Design the bearing sleeve for the ends of a slim web roller.

- Datum: the roller's end face; depths run inward.
- The roller's aluminium tube begins at 20 mm. It is 50 mm outside and bored to 45 mm for 145 mm.
- Two bearings run on a fixed journal inside: 30 × 42 × 7 mm from 11 to 18 mm, and 17 × 40 × 12 mm from 148 to 160 mm. Their outer rings turn with the roller.
- At one end a sprocket hub, 43 mm in diameter, enters 10.35 mm and is held by a 4 mm pin at 5 mm depth. One pattern of sleeve must serve both ends.
- Loads at 3,820 rpm: 190 N on the outer bearing and 510 N the opposite way on the inner.
- 40 a year.

Both bearings must lie on one axis with the tube, so the sleeve is a single turned piece with every seat bored from the same mouth. It is 6061-T6, like the tube, so the bond sees no difference in expansion.

The seats step down inward: 42.98 mm for the hub, 41.98 and 39.98 for the bearings. Each is 0.02 mm under its ring or hub, for a light press. Between the bearings the bore is 40.4 mm, so the inner one slides freely until its last 12 mm. A 35 mm bore behind it forms the shoulder.

Outside, a 50 mm rim, 20 mm long, continues the roller and gives 4 mm of wall round the outer bearing. The 44.98 mm spigot leaves 0.02 mm for the bond over 144 mm. Its last 4 mm taper, so that it enters without scraping off the compound. The pin hole goes through one wall only.

CAD program (CadQuery, mm):

```python
"""Nose sleeve. It is bonded into the nose tube's end. z = 0 is the roller's face."""

import math
import cadquery as cq

BOND_PLAY = 0.02  # a roller's bonded end is turned to suit its socket, with 0.03 at most, so that the roller runs true
SLEEVE_GRIP = 0.02
LEAD_IN = 0.5
NOSE_D, NOSE_WALL = 50, 3  # light, and held straight at both ends, it stays under its critical speed
NOSE_FACE_Y = 70  # each Y is a depth from the nearer outer face of the frames that carry the rollers
SOCKET_CUT = 0.5  # the light-alloy tubes' ends are bored out by so much a side
NOSE_BEARING = (17, 40, 12)
SLEEVE_BEARING = (30, 42, 7)
NOSE_BEARING_Y, SLEEVE_BEARING_Y = 218, 81  # at a nose journal's tip, and in the sleeve's mouth
NOSE_SLEEVE_L, NOSE_SLEEVE_RIM, NOSE_SLEEVE_LEAD, NOSE_SLEEVE_WAY, NOSE_SLEEVE_BORE = 164, 20, 4, 40.4, 35
CHAIN_Y = 58
SPROCKET_T = 5.3
SPROCKET_L = 25
NOSE_HUB_D = 43
SPROCKET_PIN = (4, 8)
SPROCKET_PIN_Y = 75


def turned(points):
    """A turned piece, from (diameter, z)."""
    return (
        cq.Workplane("XZ")
        .polyline([(d / 2, z) for d, z in points])
        .close()
        .revolve(360, (0, 0, 0), (0, 1, 0))
    )


def chamfered(d, z0, z1, size=LEAD_IN):
    """A diameter from z0 to z1, where it ends in a chamfer."""
    return [(d, z0), (d, z1 - math.copysign(size, z1 - z0)), (d - 2 * size, z1)]


NOSE_SLEEVE_D = NOSE_D - 2 * NOSE_WALL + 2 * SOCKET_CUT - BOND_PLAY
NOSE_SLEEVE_SPIGOT = [
    (NOSE_SLEEVE_D - 3 * LEAD_IN, -NOSE_SLEEVE_L),
    (NOSE_SLEEVE_D, NOSE_SLEEVE_LEAD - NOSE_SLEEVE_L),
    (NOSE_SLEEVE_D, -NOSE_SLEEVE_RIM),
]


def nose_sleeve_bore():
    """From the mouth inward: the seats of the sprocket's hub and of both bearings."""
    hub, first, second = [d - SLEEVE_GRIP for d in (NOSE_HUB_D, SLEEVE_BEARING[1], NOSE_BEARING[1])]
    hub_end = CHAIN_Y + SPROCKET_L - SPROCKET_T / 2
    first_end = SLEEVE_BEARING_Y + SLEEVE_BEARING[2]
    second_end = NOSE_BEARING_Y + NOSE_BEARING[2]
    steps = [
        (hub + 2 * LEAD_IN, NOSE_FACE_Y),
        (hub, NOSE_FACE_Y + LEAD_IN),
        (hub, hub_end),
        (first, hub_end),
        (first, first_end),
        (NOSE_SLEEVE_WAY, first_end),
        (NOSE_SLEEVE_WAY, NOSE_BEARING_Y - 1),
        (second, NOSE_BEARING_Y),
        (second, second_end),
        (NOSE_SLEEVE_BORE, second_end),
    ]
    return [(d, NOSE_FACE_Y - y) for d, y in steps]


sleeve = turned([
    (NOSE_SLEEVE_BORE, -NOSE_SLEEVE_L),
    *NOSE_SLEEVE_SPIGOT,
    *chamfered(NOSE_D, -NOSE_SLEEVE_RIM, 0),
    *nose_sleeve_bore(),
])
pin_hole = (
    cq.Workplane("YZ", origin=(0, 0, NOSE_FACE_Y - SPROCKET_PIN_Y))
    .circle(SPROCKET_PIN[0] / 2)
    .extrude(NOSE_D)
)

result = sleeve.cut(pin_hole)
```
